Design the upright that carries a syringe drive. Datum: x right from the lead screw, y back from the rail's mounting plane, z up from the floor of a groove in the guide below.

- Groove: 1 deep, y -1 to 28. Screws can come up through it.
- Rail: 9 wide, 144 long, middle at z 91.5, seven M3 screws 20 apart.
- Thrust bearing block: against the rail's plane, z 4 to 19.
- Top bearing block: sits on the upright at z 167, with a shoulder 1 deep against the front face at y -1.
- Home switch, barrel M5 x 0.5: x 14, z 159.

The lead screw runs at y -29. The syringe pushes or pulls at x 4, y -83 with 100 N, 200 N at the peak. The valves end at x -12 and the shell's wall is at x 22. Rail and both blocks must line up without adjustment. Eighty a year.

The load hangs far out in front, so the foot matters most. When the syringe is drawn at 200 N, the column tips about its front edge with a lever of 82. A rib 9 wide, reaching back to y 28 and up to z 104, carries an M4 bolt 24 behind that edge: 200 x 82 / 24 = 0.68 kN. Two more bolts stand near the front. Without the rib they would share 3 kN, only 5.5 from the edge.

Above the rib the rail passes on only the couple between syringe and screw, 200 x 54 = 10.8 N m. The column is 32 x 11; through a rail hole at least 29 x 10 remains, so at most 10,800 / 483 = 22 MPa.

It is milled from 6061-T6. The seats for rail and thrust block are 1 deep and cut in one set-up with the front face, the dowel hole and the dowel notches at foot and top, so alignment comes from the machining.

The model, in CadQuery:

```python
"""Column. Origin: at its foot, behind the lead screw, on its front face, which lies 1 in front of the rail's plane."""

import cadquery as cq

WIDTH = 190
BAY_Z = 67
DOWEL_SLIP = 4.02
CLAMP_Z = 212
CLAMP_EDGE = 1
BLADE_H = 9
RISE = 8
SCREW_X = 69
PIN_NOTCH = 8.5
FOOT_PIN_X = 73
THRUST_PIN = (62.5, 81)
TOP_PIN_X = 69.5
COLUMN_X, COLUMN_Y, COLUMN_T, KEY = (58, 90), 11, 11, 1
COLUMN_Z = (BAY_Z - KEY, 233)
RIB_W, RIB_Y, RIB_Z = 9, 40, 170  # the rib and its bolt take the syringe's overhung load
COLUMN_BOLTS = [(63, 16.5), (83, 16.5), (COLUMN_X[1] - RIB_W / 2, 35)]
THRUST_Z = 70
THRUST_T = 15
THRUST_SCREWS = (69, 77)
TOP_SCREWS = (62.5, 76.5)
RAIL_PITCH = 20
RAIL_W = 9
RAIL_Z = 157.5
RAIL_HOLES = [RAIL_Z + k * RAIL_PITCH for k in range(-3, 4)]
HOME_X = 83
BLADE_Z = CLAMP_Z + (CLAMP_EDGE + BLADE_H) / 2
HOME_Z = BLADE_Z + RISE
PITCH = {2: 0.4, 2.5: 0.45, 3: 0.5, 4: 0.7, 5: 0.8, 6: 1}
CLEAR = {2: 2.4, 3: 3.4, 4: 4.5}
LEAD_IN = 0.4
PRESS = 0.02


def tapped(body, plane, mouths, d, depth):
    """Blind threads; the core hole runs two pitches deeper."""
    return (
        body.copyWorkplane(plane)
        .pushPoints(mouths)
        .cboreHole(d - PITCH[d], d, depth, depth + 2 * PITCH[d])
    )


foot, high = COLUMN_Z[0], COLUMN_Z[1] - COLUMN_Z[0]
thrust_mid = THRUST_Z + THRUST_T / 2 - foot
rail_foot = THRUST_Z - foot

column = (
    cq.Workplane("XY")
    .moveTo(COLUMN_X[0] - SCREW_X, 0)
    .rect(COLUMN_X[1] - COLUMN_X[0], COLUMN_T, centered=False)
    .extrude(high)
)
rib = (
    cq.Workplane("XY")
    .moveTo(COLUMN_X[1] - RIB_W - SCREW_X, COLUMN_T)
    .rect(RIB_W, RIB_Y - COLUMN_Y - COLUMN_T, centered=False)
    .extrude(RIB_Z - foot)
)
column = column.union(rib)

# seats of the thrust block and the rail
column = (
    column.copyWorkplane(cq.Workplane("XZ"))
    .moveTo(0, thrust_mid)
    .rect(2 * WIDTH, THRUST_T + 2 * 0.04)
    .cutBlind(-KEY)
    .moveTo(0, (rail_foot + high) / 2)
    .rect(RAIL_W + 2 * 0.04, high - rail_foot)
    .cutBlind(-KEY)
)

# round-ended notches for the dowels
column = (
    column.copyWorkplane(cq.Workplane("XZ"))
    .pushPoints([(FOOT_PIN_X - SCREW_X, 0), (TOP_PIN_X - SCREW_X, high)])
    .slot2D(2 * PIN_NOTCH, DOWEL_SLIP, 90)
    .cutBlind(-COLUMN_T)
)

# the thrust block's pin, a press fit with a lead-in
column = (
    column.copyWorkplane(cq.Workplane("XZ", origin=(0, KEY, 0)))
    .pushPoints([(THRUST_PIN[0] - SCREW_X, THRUST_PIN[1] - foot)])
    .cskHole(4 - PRESS, 4 - PRESS + 2 * LEAD_IN, 90, COLUMN_T)
)

# screws of the rail, the thrust block and the home stop
column = (
    column.copyWorkplane(cq.Workplane("XZ"))
    .pushPoints([(0, z - foot) for z in RAIL_HOLES])
    .hole(3, COLUMN_T)
    .pushPoints([(x - SCREW_X, thrust_mid) for x in THRUST_SCREWS])
    .hole(CLEAR[4], COLUMN_T)
    .pushPoints([(HOME_X - SCREW_X, HOME_Z - foot)])
    .hole(5, COLUMN_T)
)

# the YX plane looks down, with y as its first coordinate
column = tapped(column, cq.Workplane("YX"), [(y - COLUMN_Y, x - SCREW_X) for x, y in COLUMN_BOLTS], 4, 9.2)
column = tapped(
    column,
    cq.Workplane("XY", origin=(0, 0, high)),
    [(x - SCREW_X, COLUMN_T / 2) for x in TOP_SCREWS],
    3,
    7,
)

result = column
```
